This part closes the front of a small rod actuator and holds the rod's bush and seal retainer. Distances run forward from the barrel's front face.

- Barrel: face 13.2 x 13 mm, with a recess 8.6 across and 0.9 deep on the axis, and four M1.4 threads on 9.8 x 8.8.
- Bush: pressed in from the rear, 7.03 across from 1.0 to 3.1, with a flange 7.5 across from 0.5 to 1.0.
- Retainer: pressed in from the front, 7.03 across from 3.1 to 5.4; its front must stand out.
- The rod's head, 6.6 across, runs up to the bush and can strike it forward with 560 N.
- Screw heads are 2.6 across and 1.4 high, and must not stand out.
- Section at most 15 x 15 mm; indoor use.
- 2,000 a year.

The stop's blow has to reach the barrel without relying on a press fit. I therefore bore the cap 7.0 mm for bush and retainer and open it to 7.6 from the rear, so the bush's flange lands on a shoulder. Its ring from 7.0 to 7.5 has 5.7 mm², and 560 N makes 98 MPa, which 6061-T6 bears. The four screws then carry 140 N each.

A pilot 8.56 across and 0.8 long centres the cap in the barrel's recess. The cap is 4.5 mm thick, so the retainer stands out by 0.9.

The screw pockets are 1.4 deep, which puts the heads flush, and run round them with a radius of 1.6. Closed pockets of that radius would leave only 0.05 mm of wall at the sides, so they open to the outside. Milling suits this shape: pilot and bush seat come in one set-up, the front in a second.

The model, in CadQuery:

```python
"""Front cap. Z runs to the rear from the cap's front face, so the barrel's front face lies at z = 4.5. CAP_X and BUSH_X are places from the tip of the drawn-in rod."""

import cadquery as cq

FIT = 0.04
M14 = (1.4, 0.3, 2.6, 1.4, 1.3)
FRONT_PATTERN = (9.8, 8.8)
SCREW_PLAY = 0.1
CAP_X, CAP_L, CAP_W, CAP_H, CAP_CORNER, CAP_CORNER_R = 11, 4.5, 13.3, 12.4, 0.9, 0.8
CAP_STEP, CAP_STEP_L, CAP_BEVEL = 0.1, 2.5, 0.3
CAP_POCKET_R, CAP_POCKET_L, CAP_POCKET_BEVEL = 1.6, 1.4, 0.15
CAP_RECESS_D, CAP_RECESS_L = 8, 0.3
CAP_PILOT_D, CAP_PILOT_L, CAP_PILOT_BORE = 8.6, 0.8, 7.6
RETAINER_D = 7
RETAINER_OUT = 0.9
RETAINER_LIP = 0.4
GLAND_L = 1
BUSH_L = 3.5
BUSH_FLANGE_L = 0.5
BUSH_X = CAP_X - RETAINER_OUT + RETAINER_LIP + GLAND_L
SEAM = 0.15


def half_section(*points):
    """The half section of a turned piece, as (diameter, z)."""
    return cq.Workplane("XZ").polyline([(d / 2, z) for d, z in points]).close()


def cap_block(length, step=0):
    return (
        cq.Workplane("XY")
        .rect(CAP_W - 2 * step, CAP_H - 2 * step)
        .extrude(length)
        .edges("|Z")
        .chamfer(CAP_CORNER)
        .edges("|Z")
        .fillet(CAP_CORNER_R)
    )


def corner_pockets(pattern, radius, length):
    """Four pockets about the corner screws, open to the outside."""
    reach = 8
    dx, dy = [span + reach - 2 * radius for span in pattern]
    return (
        cq.Workplane("XY")
        .rarray(dx, dy, 2, 2)
        .rect(reach, reach)
        .extrude(length)
        .edges("|Z")
        .fillet(radius)
    )


def mouth(pattern, radius, bevel):
    """What a chamfer mill takes from the rim of a pocket that opens at z = 0 and runs toward +Z."""
    return (
        corner_pockets(pattern, radius, 2 * bevel)
        .faces(">Z")
        .edges()
        .chamfer(bevel)
        .translate((0, 0, -bevel))
    )


flange, end = BUSH_X + BUSH_L - BUSH_FLANGE_L - CAP_X, CAP_L + CAP_PILOT_L

cap = cap_block(CAP_STEP_L, CAP_STEP).faces("<Z").edges().chamfer(CAP_BEVEL)
cap = cap.union(cap_block(CAP_L - CAP_STEP_L).translate((0, 0, CAP_STEP_L)))
cap = cap.cut(corner_pockets(FRONT_PATTERN, CAP_POCKET_R, CAP_POCKET_L))
cap = cap.cut(mouth(FRONT_PATTERN, CAP_POCKET_R + CAP_POCKET_BEVEL, CAP_POCKET_BEVEL))

pilot = (
    cq.Workplane("XY", origin=(0, 0, CAP_L))
    .circle((CAP_PILOT_D - FIT) / 2)
    .extrude(CAP_PILOT_L)
    .faces(">Z")
    .edges()
    .chamfer(SEAM)
)
cap = cap.union(pilot)

bore = half_section(
    (0, 0),
    (CAP_RECESS_D, 0),
    (CAP_RECESS_D, CAP_RECESS_L),
    (RETAINER_D + 2 * SEAM, CAP_RECESS_L),
    (RETAINER_D, CAP_RECESS_L + SEAM),
    (RETAINER_D, flange),
    (CAP_PILOT_BORE, flange),
    (CAP_PILOT_BORE, end),
    (0, end),
).revolve(360, (0, 0, 0), (0, 1, 0))
cap = cap.cut(bore)

screw_holes = (
    cq.Workplane("XY")
    .rarray(*FRONT_PATTERN, 2, 2)
    .circle((M14[0] + SCREW_PLAY) / 2)
    .extrude(end)
)

result = cap.cut(screw_holes)
```
